Two of these carry a terminal board in front of and below a horizontal steel flange.

Take the axis of a vertical M10 tie rod, where it leaves the flange's underside, as datum.
- The flange is 4 thick and ends 24 in front of the rod. Behind the rod it is flat for 18, then bends down into a web.
- The rod passes through the bracket, and its nut pulls against it with 1.7 kN.
- The board's back face stands 75 in front of the rod. One M6 bolt holds it at each bracket, 30 below the flange.
- Allow 100 N downward per bracket, 15 in front of that face, for board, lugs and cables being pulled in.

The flange may be welded to. The air is warm and dry. 6,000 a year.

An L-shaped strip of S235 steel does this: 30 wide and 4 thick, sheared off strip of that width without scrap, pierced, and bent once with an inside radius of 4. S235 welds readily to the flange.

The upper arm lies against the flange's underside. It runs 17 behind the rod, 1 short of the bend into the web, which gives as much length for a weld as there is. Forward it reaches 75, so the outside of the down-turned leg is the board's seat. That leg is 42 long, 12 past the bolt.

Leaving the weld's help aside, the arm is weakest at the rod's hole, where 19 of its width is left. The load acts 75 + 15 = 90 in front, so the stress is 100 × 90/(19 × 4²/6) = 178 MPa, below the yield of 235.

Holes are 11 for the rod and 6.6 for the M6 bolt.

The part in OpenSCAD (millimetres):

```openscad
// Board bracket. Its seat on z = 0, the tie rod through the origin.
// Drawn upside down: the leg, which hangs below the flange in use, points to +z. The front is -y.

$fn = 96;
eps = 0.01;

both = [-1, 1];
yoke_gap = 26;
block_h = yoke_gap;
clamp_t = 4;
flange_y = 78;
m6_hole = 6.6;
m10_hole = 11;
strap_bolt_pitch = 24;
board_drop = 48;
strap_bolt_drops = [for (s = both) board_drop + s * strap_bolt_pitch / 2];
board_y = -153;
bracket_w = 30;
bracket_tail = 17;
bracket_over = 12;
bracket_hole_z = strap_bolt_drops[1] - block_h - clamp_t;

face = board_y + flange_y;

// Points on an arc about c, from angle a to angle b.
function arc(c, r, a, b, n = 24) =
    [for (i = [0 : n]) let (w = a + (b - a) * i / n) c + r * [cos(w), sin(w)]];

// The section of a strip of thickness t: a foot from the tail to the face,
// bent up to the top with the inside radius r.
module bent(tail, face, top, t, r) {
    centre = [face + t + r, t + r];
    polygon(concat(
        [[tail, 0], [tail, t]],
        arc(centre, r, 270, 180),
        [[face + t, top], [face, top]],
        arc(centre, r + t, 180, 270)
    ));
}

module bracket() {
    difference() {
        rotate([90, 0, 90])
            linear_extrude(bracket_w, center = true)
                bent(bracket_tail, face, bracket_hole_z + bracket_over, clamp_t, clamp_t);

        // tie rod
        translate([0, 0, -eps])
            cylinder(d = m10_hole, h = clamp_t + 2 * eps);

        // board bolt
        translate([0, face + clamp_t + eps, bracket_hole_z])
            rotate([90, 0, 0])
                cylinder(d = m6_hole, h = clamp_t + 2 * eps);
    }
}

bracket();
```
